- Holds a loose 32 mm filter or stop disc in the light path under a microscope's condenser, and swings out so that the disc can be changed.
- Datum: optical axis, and the top of the swinging carrier ring on which the tray is permanently fixed. That ring is 47 mm outside, 36 mm inside and 6 mm thick.
- Above: an iris that opens to 26 mm, its underside 9 mm over the datum.
- Behind: the flat front of the condenser slide, 28 mm from the axis.
- A small knob with an M3 thread, 4.5 mm long including a 1.1 mm relief under its head, stands 30 mm to the right and 18 mm forward of the axis. The user pushes it sideways with up to 3 N.
- Indoor use; oil may drip from the condenser.
- One per instrument, 300 instruments a year.

The disc must drop in from above and leave the full beam free. Its pocket is 32.4 mm across, 0.2 mm clear all round, with a ledge round a 29 mm opening. That is wider than the 26 mm iris, and a fingertip can push the disc up through it.

The pocket sinks into the carrier instead of standing above it. A spigot of 35.9 mm fits the 36 mm bore, centres the tray and leaves a 0.05 mm gap for solder. The flange rests on the ring; at 26 mm radius it stays 2 mm clear of the slide behind. A shallow 44 mm recess surrounds the pocket.

An 8 mm wide arm carries the knob and joins the flange with 10 mm radii. The plate is only 2.5 mm thick, and the knob's relief would leave 1.4 mm of thread in it, under three turns. A 2 mm boss below raises that to 3.4 mm.

Brass is milled easily to this outline and takes soft solder. The tray is painted after soldering.

The model, in build123d:

```python
"""Stop tray. Takes a stop or a filter of 32 mm."""

from build123d import *

TRAY_R, TRAY_SEAT, TRAY_T, TRAY_KNOB, TRAY_BOSS = 26, 36, 2.5, (30, -18), 2
STOP_D, STOP_SUNK = 32, 4.5
Z = Vector(0, 0, 1)
CUT = Mode.SUBTRACT


def frame(at, along, x_dir=None):
    return Plane(origin=at, x_dir=x_dir, z_dir=along).location


def rod(d, at, along, length, mode=Mode.ADD):
    with Locations(frame(at, along)):
        Cylinder(d / 2, length, align=(Align.CENTER, Align.CENTER, Align.MIN), mode=mode)


def hole(d, at, along, depth):
    rod(d, at, along, depth, CUT)


def arm(to, width):
    """A sketch of an arm with a round end, from the axis to a point."""
    SlotCenterPoint(Vector(to) / 2, to, width)


def blend(sketch, r, radius):
    """Rounds the corners in which arms leave a ring of radius r."""
    fillet([v for v in sketch.vertices() if abs(Vector(v.X, v.Y).length - r) < 1e-4 and abs(v.Y) > 1e-4], radius)


with BuildPart() as tray:
    with BuildSketch() as plan:
        Circle(TRAY_R)
        arm(TRAY_KNOB, 8)
        blend(plan, TRAY_R, 10)
    extrude(amount=TRAY_T)
    rod(TRAY_SEAT - 0.1, (0, 0, 0), -Z, 4)
    hole(44, (0, 0, TRAY_T), -Z, 1.3)
    hole(STOP_D + 0.4, (0, 0, TRAY_T), -Z, STOP_SUNK)
    hole(29, (0, 0, TRAY_T), -Z, TRAY_T + 4)
    rod(6, (*TRAY_KNOB, 0), -Z, TRAY_BOSS)
    hole(3, (*TRAY_KNOB, TRAY_T), -Z, TRAY_T + TRAY_BOSS)

result = tray.part
```
